Between a laser housing and the scan head hanging before it, this neck bridges 105 mm from plate to plate and keeps the head aimed. From the beam's axis, the head's plate is held by M6 screws at ±68 mm, 15 mm below and 58 mm above; the housing's plate by M6 screws at ±68 mm, 25 mm below and 58 mm above. Both plates have a hole and a slot for 4 mm dowels at ±68 mm, 20 mm above. The beam, up to 22 mm wide, and a bundle of wires run through; the wires enter 48 mm to the left and 38 mm above. An air filter limits the height to 79 mm above the beam, and instruments limit it to 50 mm below. The head weighs 9 kg, centred 85 mm ahead of the neck. 40 a year.

At the housing the head's moment is 88 N × 0.19 m = 17 N m, which hardly stresses a box of this size. What counts is that both ends are parallel and lined up, so the neck is one milled piece of 6061 and not a bent or welded box.

It is 150 mm wide and reaches from 40 mm below the beam to 72 mm above, inside both limits. A passage of 120 x 88 mm lets beam and wires through side by side. That leaves side walls of 15 mm, which the M6 threads need: at ±68 mm they keep 4 mm of metal outside and 5 mm inside. Top and bottom are 12 mm thick.

A passage 105 mm long is deep for a cutter, so it is milled half from each end. Its 10 mm corner radius allows a tool up to 20 mm thick for 52.5 mm of depth.

Each end has two dowel holes, so the head can come off and return to its aim.

The part in build123d (millimetres):

```python
"""Neck."""

import math
from build123d import *

REAR = Vector(0, 1, 0)
FRONT = -REAR
BOTH = (-1, 1)
LEAD_IN = 0.5
DOWEL_D = 4
DOWEL_HOLE = 7
CELL = 40
BRACKETS = {80: (38, 6, (20, 60)), 40: (36, 6, (20,)), 30: (28, 4, (15,))}  # by leg: width, flange, holes
PLATFORM_Z = 2820
BEAM_Z = 3000
BASE_T = 15
HOUSING_FRONT = 120
UNDER = PLATFORM_Z + 2 * CELL - BEAM_Z
BENCH = UNDER + BASE_T
HEAD_Y = -70
HEAD_YS = (-140, 85)
HEAD_ZS = (-40, 137)
NECK_W, NECK_H, NECK_L, NECK_R, NECK_ROOM, POCKET_R = 150, 112, HOUSING_FRONT - HEAD_Y - HEAD_YS[1], 15, (120, 88), 10
NECK_X, NECK_FRONT_ZS, NECK_REAR_ZS = 68, (-15, 58), (BENCH + BRACKETS[80][2][1], 58)
NECK_DOWELS = [(side * NECK_X, 20) for side in BOTH]


def about(size, middle=0):
    return (middle - size / 2, middle + size / 2)


def pins(points, way, d, length, mode=Mode.ADD):
    with Locations([Plane(origin=p, z_dir=way).location for p in points]):
        Cylinder(d / 2, length, align=(Align.CENTER, Align.CENTER, Align.MIN), mode=mode)


def holes(points, way, d, depth, mouth=0):
    """Flat-ended holes from the points; mouth is a 45 degree lead-in or countersink."""
    pins(points, way, d, depth, Mode.SUBTRACT)
    if mouth:
        with Locations([Plane(origin=p, z_dir=way).location for p in points]):
            Cone(d / 2 + mouth, d / 2, mouth, align=(Align.CENTER, Align.CENTER, Align.MIN), mode=Mode.SUBTRACT)


def dowel_holes(points, way):
    holes(points, way, DOWEL_D, DOWEL_HOLE, LEAD_IN)


def outline(corners, plane=Plane.XY):
    """A face through corners (u, v) or (u, v, radius)."""
    with BuildSketch(plane) as face:
        with BuildLine():
            Polyline([c[:2] for c in corners], close=True)
        make_face()
        for radius in {c[2] for c in corners if len(c) > 2}:
            fillet([v for v in face.vertices() if any(c[2:] == (radius,) and math.dist(c[:2], (v.X, v.Y)) < 1e-6 for c in corners)], radius)
    return face.sketch


def rectangle(us, vs, radius=0):
    return [(u, v, radius)[:3 if radius else 2] for u, v in ((us[0], vs[0]), (us[1], vs[0]), (us[1], vs[1]), (us[0], vs[1]))]


def neck_outline():
    return outline(rectangle(about(NECK_W), (HEAD_ZS[0], HEAD_ZS[0] + NECK_H), NECK_R), Plane.XZ)


with BuildPart() as neck:  # about the beam, from its front face
    middle = HEAD_ZS[0] + NECK_H / 2
    extrude(neck_outline(), NECK_L, dir=REAR)
    extrude(outline(rectangle(about(NECK_ROOM[0]), about(NECK_ROOM[1], middle), POCKET_R), Plane.XZ), NECK_L, dir=REAR, mode=Mode.SUBTRACT)
    holes([(side * NECK_X, 0, z) for side in BOTH for z in NECK_FRONT_ZS], REAR, 6, 19)
    holes([(side * NECK_X, NECK_L, z) for side in BOTH for z in NECK_REAR_ZS], FRONT, 6, 19)
    dowel_holes([(x, 0, z) for x, z in NECK_DOWELS], REAR)
    dowel_holes([(x, NECK_L, z) for x, z in NECK_DOWELS], FRONT)

result = neck.part
```
